The side brush of a robot vacuum hangs on this output piece of its gearbox. Heights are from the outside of the gearbox's floor, inward positive. A plain bore of 6.35 mm runs from −4.4 to 2.15 mm, and a blind one of 4.5 mm from 5.4 to 11.6 mm. The driving pinion, 13 mm away, has 12 teeth of module 0.5, shifted out by 0.3 module, between 2.4 and 5.6 mm. Outside, the brush's hub starts at −5.2 mm with a 4.34 mm square socket, 6.8 mm deep, that has a shallow hollow in two opposite walls 4.5 mm from its mouth. From the sizes given, both bores and the socket narrow away from the gear by 0.6 degrees a side. The user pulls the brush off by hand. It turns at up to 175 rpm with 0.045 N m, and 0.18 N m in a jam; the gearbox is greased, the outside is full of hair and dust, and 120,000 are made a year.

Gear, journals and square are one acetal moulding, because acetal runs in plain bores and a separate shaft would need a joint for the 0.18 N m.

The pinion and distance give 40 teeth. They are 2.9 mm wide and carry 0.18 N m / 10 mm = 18 N in a jam. The lower journal is 6 mm and the upper one 4.2 mm, one on each side of the gear. A side pull on the brush acts outside both: at −12 mm it loads the lower one, at its outer edge, with 1.5 times the pull, and the upper one with half of it the other way. The gear's faces run between the two bores' ends with 0.15 and 0.2 mm of play.

Outside, a 4.24 mm square drives the brush. In a jam its stress is about 180 / (0.208 × 4.24³) = 11 MPa. It has 0.1 mm of play in the socket all along. A 4.4 mm square is 0.06 mm larger than the socket, so the brush wedges 0.03 / tan 0.6° = 2.9 mm short of the shoulder, and forced home it is a press fit. Two beads, 0.15 mm proud, are to click into the socket's hollows, so that the brush stays on but comes off by hand. They bite by 0.1 mm, and the pull that frees them is to be tried on the first mouldings. The play lets the square turn by about 2° before it drives, which carries the beads 0.09 mm sideways; they are 1.8 mm long in hollows of 2.2 mm, so that the square takes the torque and not their ends. A 2.1 mm hole from the inner end cores the shaft and keeps the walls even. It stops 3 mm short of the outer end, which stays closed.

The model, in CadQuery:

```python
"""Brush shaft gear."""

import math
import cadquery as cq

DRAFT = 0.6
LEAN = math.tan(math.radians(DRAFT))
FINE = 0.5
SHIFT = 0.3
BACKLASH = 0.12
BRUSH_T = 40
FIRST_LEVEL = 2.3
SQUARE = 4.24  # 0.1 less than the socket of the brush's hub


def polar(r, angle):
    return r * math.cos(math.radians(angle)), r * math.sin(math.radians(angle))


def toothed(count, z0, z1, module=FINE):
    """An involute outline, 20 degrees; pinions are shifted out and their wheels in."""
    pitch, pressure = module * count / 2, math.radians(20)
    base, tip, root = pitch * math.cos(pressure), pitch + module * (0.9 - SHIFT), pitch - module * (1.3 + SHIFT)
    middle, step = (base + tip) / 2, 360 / count
    thick = module * (math.pi / 2 - 2 * SHIFT * math.tan(pressure)) - BACKLASH / 2

    def involute(r):
        a = math.acos(min(base / r, 1))
        return math.tan(a) - a

    def half(r):
        return math.degrees(thick / 2 / pitch + involute(pitch) - involute(r))

    wheel = cq.Workplane("XY", origin=(0, 0, z0)).moveTo(*polar(base, -half(base)))
    for k in range(count):
        a = k * step
        wheel = (
            wheel.threePointArc(polar(middle, a - half(middle)), polar(tip, a - half(tip)))
            .lineTo(*polar(tip, a + half(tip)))
            .threePointArc(polar(middle, a + half(middle)), polar(base, a + half(base)))
            .lineTo(*polar(root, a + 0.4 * step))
            .lineTo(*polar(root, a + 0.6 * step))
        )
        if k < count - 1:
            wheel = wheel.lineTo(*polar(base, a + step - half(base)))
    return wheel.close().extrude(z1 - z0)


def turned(points):
    """A solid of revolution about z, from points (radius, z)."""
    return cq.Workplane("XZ").polyline(points).close().revolve(360, (0, 0, 0), (0, 1, 0))


def rounded_square(size, r):
    return cq.Sketch().rect(size, size).vertices().fillet(r)


BRUSH_SHAFT = (-5.2, -12)


def beads(z, d=1.6):
    """Two beads, 0.15 proud of the square shaft, that click into the brush's hub; its hollows are 0.4 longer, so that the square drives."""
    x = SQUARE / 2 - 0.7
    return cq.Workplane("XZ").pushPoints([(x, z), (-x, z)]).circle(d / 2).extrude(0.9, both=True)


BEAD_Z = 4.5  # from the shaft's shoulder

shoulder, end = BRUSH_SHAFT

journals = turned([
    (0, shoulder),
    (3 - LEAN * (FIRST_LEVEL - shoulder), shoulder),
    (3, FIRST_LEVEL),
    (2.1, FIRST_LEVEL),
    (2.1, 5.2),
    (2.1 - LEAN * (10.5 - 5.2), 10.5),
    (0, 10.5),
])

narrowing = LEAN * (shoulder - end)
square_shaft = (
    cq.Workplane("XY", origin=(0, 0, shoulder))
    .placeSketch(
        rounded_square(SQUARE, 0.8),
        rounded_square(SQUARE - 2 * narrowing, 0.8 - narrowing).moved(cq.Location((0, 0, end - shoulder))),
    )
    .loft(ruled=True)
)

core = turned([(0, -9), (1.05 - LEAN * (10.5 + 9), -9), (1.05, 10.5), (0, 10.5)])

result = (
    toothed(BRUSH_T, FIRST_LEVEL, 5.2)
    .union(journals)
    .union(square_shaft)
    .union(beads(shoulder - BEAD_Z))
    .cut(core)
)
```
